Pupils must not get at this robot's lithium pack without a tool, so the bay under the torso needs a door. All sizes are in mm from the neck's axis at the torso's rim, z up, front −y. The floor's underside is at z −42.4, and the legs sweep 0.4 below it. The opening is 20.9 wide, from y −27.7 to 35. Its back edge slopes rearward and up at 45° from y 35, z −42. In front, a notch 8.4 wide runs to y −36.4 with its ceiling at z −38.6; above it, at y −32.4, sits an M2 threaded insert, z −36.6 to −32.6. The pack, 20.5 by 41 by 16 and 24 g, its long edges rounded to a radius of 3, has its middle at y −7 and its underside at z −38.4. A foam pad 15 by 14 by 2 under it should be squeezed to 1.4. We build 100 a year, for indoor use.

One screw is enough if the other end hooks. The door's back edge carries the same 45° bevel as the floor and rests on it, so the door tilts in and then closes. An 8 mm wide tab in front takes an M2 by 8 screw, whose head sinks into a 4.6 mm recess. The web under the head is 1.8 mm, which lets the screw pass the insert's whole length.

The plate is 2.4 mm thick, with its inner face at z −39.8. That leaves the foam its 1.4 mm. Two ribs, 1.2 mm high, run beside the pad. They stiffen the plate and catch the pack after about 0.3 mm if the foam gives way. The sides have 0.2 mm of play.

It is printed solid in PLA with its outer face on the bed. The load is only the pack's 0.24 N and the foam's push.

The model, in CadQuery:

```python
"""Battery door."""

import cadquery as cq

LEFT, RIGHT = 1, -1
SIDES = (LEFT, RIGHT)
PLAY = 0.2  # on each side, between a print and what it takes
LEAD_IN = 0.4
CLEAR_D = 2.4
RECESS_D = 4.6
BRIDGE_STEP = 0.25
TORSO_H = 42.4
CELL_W = 20.5
CELL_L = 41
CELL_Y = -7
DOOR_Z, DOOR_T, DOOR_RIB, DOOR_BEVEL = -TORSO_H + PLAY, 2.4, 1.2, 2
PAD = (15, 14)
BAY_X = CELL_W / 2 + PLAY
BAY_FRONT = CELL_Y - CELL_L / 2 - PLAY
BAY_BACK = 35
DOOR_SCREW_Y, TAB_W, TAB_T, TAB_WEB = -32.4, 8, 3.6, 1.8


def both(half):
    return (-half, half)


def block(xs, ys, zs):
    """A box between two values of x, of y and of z."""
    size = [abs(b - a) for a, b in (xs, ys, zs)]
    centre = tuple(sum(span) / 2 for span in (xs, ys, zs))
    return cq.Workplane("XY").box(*size).translate(centre)


def rod(x, y, zs, d):
    """An upright cylinder between two values of z."""
    return cq.Workplane("XY", origin=(x, y, min(zs))).circle(d / 2).extrude(abs(zs[1] - zs[0]))


def bridged_hole(span, length):
    """A screw's hole over a hollow that is `span` wide: a slot and a square let the printer bridge round it."""
    half = CLEAR_D / 2 + 0.1
    return (
        rod(0, 0, (0, length), CLEAR_D)
        .union(block(both(half), both(span / 2), (0, BRIDGE_STEP)))
        .union(block(both(half), both(half), (0, 2 * BRIDGE_STEP)))
    )


# Its back edge hooks over the floor's bevel, and one screw holds its tab; two ribs stiffen it and back up the foam
half, front, inner = BAY_X - PLAY, BAY_FRONT + PLAY, DOOR_Z + DOOR_T
back = BAY_BACK - PLAY
door = (
    cq.Workplane("YZ")
    .polyline([
        (front, DOOR_Z),
        (back, DOOR_Z),
        (back + DOOR_BEVEL, DOOR_Z + DOOR_BEVEL),
        (back + DOOR_BEVEL, inner),
        (front, inner),
    ])
    .close()
    .extrude(half, both=True)
)
for s in SIDES:
    door = door.union(block((s * half, s * (PAD[0] / 2 + 2 * PLAY)), (front, BAY_BACK - 2), (inner, inner + DOOR_RIB)))
door = door.union(block(both(TAB_W / 2), (DOOR_SCREW_Y - TAB_W / 2 + PLAY, front), (DOOR_Z, DOOR_Z + TAB_T)))
door = door.faces("<Z").edges("|Y").chamfer(LEAD_IN)
door = door.cut(rod(0, DOOR_SCREW_Y, (DOOR_Z, DOOR_Z + TAB_T - TAB_WEB), RECESS_D))
door = door.cut(bridged_hole(RECESS_D - 0.9, TAB_WEB).translate((0, DOOR_SCREW_Y, DOOR_Z + TAB_T - TAB_WEB)))

result = door
```
